An injection pump's control rack slides lengthwise in the housing, and its far end needs a guide that also closes the hole to the outside. One per pump, 1,500 a year.

Datum is the housing's outer face. The hole there is 14 mm in diameter and 22 mm deep, opening into the rack's tunnel. The rack is a 9.9 mm steel bar with a flat along one side. Its end moves from 15.5 mm inside the face to 3.9 mm outside it. The mounting flange stands 10.5 mm outside the face and must not be touched. Friction must stay very low, since the governor moves the rack with a few newtons. Oil mist inside, road spray outside.

Guide and cover become one closed brass bush. Brass C360 runs well against a steel rack in oil mist, does not rust outside, and turns cleanly from bar.

The body is 14.05 mm in diameter and pressed 20 mm into the 14 mm hole, with a tapered nose to start it. An 18 mm collar stops it against the face. The collar is 9 mm long, which leaves 1.5 mm to the flange.

The 10 mm bore closes by about 0.03 mm when the body is pressed in, which leaves the rack about 0.07 mm of play, still a free fit. The bore is 26 mm deep, so the rack's end still has about 2 mm before the floor at full travel, and the floor is 3 mm thick. The rack's flat lets air and oil past, so the closed end does not act as a dashpot. At the other end of travel only 4.5 mm of rack remains in the guide, which is short but carries almost no load.

The part in CadQuery (millimetres):

```python
"""Rack cap. z = 0 is its inner end, 20 mm inside the housing's outer face; z points outward."""

import cadquery as cq

RACK_D = 10
RACK_BUSH_D = 14
# A turned outline as (diameter, height) corners.
RACK_CAP = [(13.4, 0), (RACK_BUSH_D + 0.05, 1), (RACK_BUSH_D + 0.05, 20), (18, 20), (18, 29)]
RACK_CAP_BORE = (RACK_D, 26)

outside = [(d / 2, z) for d, z in RACK_CAP]
bore_d, bore_depth = RACK_CAP_BORE

bore = cq.Workplane("XY").circle(bore_d / 2).extrude(bore_depth)

result = (
    cq.Workplane("XZ")
    .polyline([(0, outside[0][1]), *outside, (0, outside[-1][1])])
    .close()
    .revolve(360, (0, 0, 0), (0, 1, 0))
    .cut(bore)
)
```
